- Job: give a screw a metal thread in a plastic block, and locate the plastic splint that the screw holds down.
- Datum: the face in the block that this part pulls against, z up along the screw.
- Block: 9 mm hole from the datum up to z = 9. Below the datum, a hexagon pocket 13.3 mm across flats, with a metal face at z = -4 that must not be touched.
- Splint: stands on the block at z = 9, with a reamed 9 mm hole 5 mm deep.
- Screw: M6 x 16 countersunk, from above. Its tip reaches z = 3. Tightened to 1.5 N m, or 1250 N.
- Estimated loads: 520 N of pull, 270 N across.
- The splint comes off for service.
- 20 needed each year.

A plain nut would leave the sideways load to the screw's clearance hole. So this one continues upward as a hollow dowel. Its spigot, 8.98 mm across, stands 4.5 mm into the splint and slides out for service. The 270 N across it puts about 7 MPa on the plastic round it.

The shank below is 9.08 mm, a press fit in the block. The hexagon flange, 13 mm across flats and 3 mm thick, pulls against the block with 15 MPa at full preload, cannot turn in its pocket, and stays 1 mm clear of the metal face.

The M6 thread runs right through, and the screw engages about 10 mm of it. I start from hexagon bar in C360 brass, so the flats come free. Spigot, seat and thread are cut in one chucking, which keeps them in line.

CAD program (FreeCAD, mm):

```python
"""Sleeve nut."""

import math

import FreeCAD as App
import Part
from FreeCAD import Vector

LEAD_IN = 0.3
SOLE_Z = 13
M6 = 6
NUT_D, NUT_TIGHT, NUT_PLAY, NUT_SPIGOT = 9, 0.08, 0.02, 4.5
NUT_AF = 13
NUT_FLANGE_T = 3
NUT_SEAT_Z = 4
NUT_NECK, NUT_TOP = SOLE_Z - NUT_SEAT_Z - 1, SOLE_Z - NUT_SEAT_Z + NUT_SPIGOT


def turned(profile):
    """A round piece: its half section (radius, height) revolved about z."""
    points = [Vector(r, 0, z) for r, z in profile]
    half = Part.Face(Part.makePolygon(points + points[:1]))
    return half.revolve(Vector(0, 0, 0), Vector(0, 0, 1), 360)


bore, shank, spigot, c = M6 / 2, (NUT_D + NUT_TIGHT) / 2, (NUT_D - NUT_PLAY) / 2, LEAD_IN

corner = NUT_AF / 2 / math.cos(math.radians(30))
hexagon = [
    Vector(corner * math.cos(math.radians(60 * i)), corner * math.sin(math.radians(60 * i)), -NUT_FLANGE_T)
    for i in range(6)
]
flange = Part.Face(Part.makePolygon(hexagon + hexagon[:1])).extrude(Vector(0, 0, NUT_FLANGE_T))
sleeve = turned([(0, 0), (shank, 0), (shank, NUT_NECK), (spigot, NUT_NECK + c), (spigot, NUT_TOP - c), (spigot - c, NUT_TOP), (0, NUT_TOP)])
hole = turned([(0, -NUT_FLANGE_T), (bore, -NUT_FLANGE_T), (bore, NUT_TOP - c), (bore + c, NUT_TOP), (0, NUT_TOP)])
nut = flange.fuse(sleeve).removeSplitter().cut(hole)

result = nut
Part.show(result)
```
